- Ties the stay of a camera mast to the rear wall of a robot's equipment box. The box's cover must lift straight off without the stay being undone.
- Datum: the wall's outer face, at the level of the stay's underside, on the mast's centre line.
- Wall: 3 mm aluminium sheet. Two 5.5 mm holes lie 18 mm either side of the centre line, 20 mm below the datum. Screws can come from inside the box.
- Stay: a flat plate, 6 mm thick and 110 mm wide, starting 1 mm behind the wall. Its two 5.5 mm holes lie 38 mm either side of the centre line, 10 mm behind the wall, and are reached from above.
- Load: about 400 N level, in any direction, when the robot hits a bump at 2 g.
- Rain and hosing.
- 10 a year.

Two flat parts meet at a right angle, and each has its own pair of holes. A solid block with threads in two faces joins them, and stays on the wall when the cover comes off. A bent bracket would also fit, but would flex at its corner and need nuts. Bar of 30 x 20 mm, sawn to 100 mm, needs only drilling and tapping.

The 20 mm depth puts the stay's holes in the middle of the top face. The 100 mm length leaves 12 mm beyond each of them. M5 threads 13 mm deep take the stay's M5 x 16 screws, which enter by 10 mm.

The height comes from prying. A 400 N pull at the stay tips the block about its lower edge. At 30 mm high, that edge is 10 mm below the wall screws, which then share 400 × 33 / 10 = 1.3 kN, or 660 N each. M5 screws with 13 mm of thread in 6061 hold that easily.

The wall screws' threads end inside the block, so water can reach the wall's two holes only between block and wall. The block is bedded in sealant there, and stays on.

CAD program (CadQuery, mm):

```python
"""Stay block. The origin is the middle of its top face, 10 mm behind the datum; x points to the wall, z up."""

import cadquery as cq


def grid(xs, ys):
    return [(x, y) for x in xs for y in ys]


BOX_REAR = -402
MAST_Y = -45
STAY_BLOCK, STAY_BLOCK_SCREWS = (20, 100, 30), grid((-18, 18), (-20,))  # on the box's rear wall, so that the cover lifts off past the stay
STAY_SCREWS = grid((BOX_REAR - STAY_BLOCK[0] / 2,), (MAST_Y - 38, MAST_Y + 38))


# Tapped holes are drawn at the thread's diameter.
block = (
    cq.Workplane("XY", origin=(0, 0, -STAY_BLOCK[2]))
    .box(*STAY_BLOCK, centered=(True, True, False))
    .copyWorkplane(cq.Workplane("XY"))
    .pushPoints([(0, y - MAST_Y) for _, y in STAY_SCREWS])
    .hole(5, 13)
    .copyWorkplane(cq.Workplane("YZ", origin=(STAY_BLOCK[0] / 2, 0, 0)))
    .pushPoints(STAY_BLOCK_SCREWS)
    .hole(5, 15)
)

result = block
```
